Wanted: the large wheel of a 7 to 1 reduction for a toy-size rotor, 200,000 a year, light and quiet without grease. It meshes at 10.8 mm centres with a nylon pinion of 9 teeth, module 0.3, 20° and profile shift +0.3, which spans z -11.6 to -8.2 from the shell joint, and it grips a 2 mm steel shaft knurled from z -12 to -8. Rotor lift of 0.6 N must pass up from it into the inner ring of a shielded bearing MR52ZZ, 2 × 5 × 2.5 mm, whose lower face is at z -7.7; peak torque is 6 mN m at 5,300 rpm.

Seven times nine gives 63 teeth, and with a profile shift of -0.3 the wheel fits the 10.8 mm centres. I thin its teeth for 0.1 mm of backlash, because small mouldings vary. Acetal runs dry against nylon with little wear.

The tooth force is 6 mN m / 9.45 mm = 0.63 N. The thinned teeth are 0.54 mm thick at the root and 0.66 mm tall. On a 2.3 mm face, with the force at the tip, the root stress is 6 × 0.63 × 0.66 / (2.3 × 0.54²) = 3.7 MPa, which is little for acetal, so the gear can be light. The web is 0.9 mm thick with six 3.6 mm holes, inside a full-width toothed rim.

The hub is 4.25 mm long, for grip on the knurl, with a 1.95 mm bore. It rises to z -7.75, so that lift presses it on the bearing's inner ring. The hub's full 3.6 mm is too wide for that: the balls run on a circle of about (2 + 5) / 2 = 3.5 mm and the inner ring ends well inside them, so such an end would reach over the shield and could rub on it. The hub's top 0.25 mm, which lies above the knurl, is therefore stepped down to 2.7 mm across; that it clears the shield is to be checked on the bought bearing. A small chamfer at the bore's top starts the shaft.

The part in CadQuery (millimetres):

```python
"""Main gear."""

import math
import cadquery as cq

DRAFT = 0.6
MODULE = 0.3
GEAR_TEETH = 63
SHIFT = 0.3
BACKLASH = 0.1
SHAFT_D = 2
SHAFT_Z = -12
HOLDER_Z = -7.7
GEAR_Z = -11.2
GEAR_W = 2.3
TIGHT = 0.05


def on_arm(arm, u, v):
    c, s = math.cos(math.radians(arm)), math.sin(math.radians(arm))
    return (u * c - v * s, u * s + v * c)


def pin(d, tip, root):
    """A drafted boss or cored hole along z, d across at its tip."""
    long = abs(tip - root)
    return cq.Solid.makeCone(
        d / 2 + long * math.tan(math.radians(DRAFT)), d / 2, long,
        cq.Vector(0, 0, root), cq.Vector(0, 0, tip - root),
    )


def teeth(plane, count, shift, addendum, dedendum, thinned=0):
    """Involute teeth of 20 degrees, one of them on +x. Wheel and pinion mesh with their centres 0.1 out either way."""
    pitch, pressure = MODULE * count / 2, math.radians(20)
    base = pitch * math.cos(pressure)
    tip = pitch + MODULE * (addendum + shift)
    root = pitch - MODULE * (dedendum - shift)

    def involute(a):
        return math.tan(a) - a

    def half(r):
        thickness = MODULE * (math.pi / 2 + 2 * shift * math.tan(pressure)) - thinned
        return math.degrees(thickness / (2 * pitch) + involute(pressure) - involute(math.acos(base / r)))

    flank = [root, (root + tip) / 2, tip]
    outline = plane
    for k in range(count):
        turn = 360 * k / count
        up, down = ([on_arm(turn + way * half(r), r, 0) for r in flank] for way in (-1, 1))
        outline = outline.lineTo(*up[0]) if k else outline.moveTo(*up[0])
        outline = (
            outline.threePointArc(up[1], up[2])
            .lineTo(*down[2])
            .threePointArc(down[1], down[0])
        )
    return outline.close()


top = GEAR_Z + GEAR_W
gear = (
    teeth(cq.Workplane("XY", origin=(0, 0, GEAR_Z)), GEAR_TEETH, -SHIFT, 0.85, 1.35, BACKLASH)
    .extrude(GEAR_W)
    .cut(cq.Workplane(obj=pin(16.2, GEAR_Z + 0.7, GEAR_Z - 1)))
    .cut(cq.Workplane(obj=pin(16.2, top - 0.7, top + 1)))
    .union(cq.Workplane(obj=pin(3.6, HOLDER_Z - 0.3, GEAR_Z + 1)))
    .union(cq.Workplane(obj=pin(3.6, SHAFT_Z, GEAR_Z + 1)))
    # the hub's stepped end, which meets the bearing's inner ring and not its shield
    .union(cq.Workplane(obj=pin(2.7, HOLDER_Z - 0.05, GEAR_Z + 2)))
)

holes = (
    cq.Workplane("XY", origin=(0, 0, GEAR_Z))
    .polarArray(5.1, 0, 360, 6)
    .circle(1.8)
    .extrude(4, both=True)
)
bore = (
    cq.Workplane("XY", origin=(0, 0, GEAR_Z))
    .circle((SHAFT_D - TIGHT) / 2)
    .extrude(5, both=True)
)
gear = gear.cut(holes).cut(bore)

result = gear.faces(">Z").edges(cq.selectors.RadiusNthSelector(0)).chamfer(0.15)
```
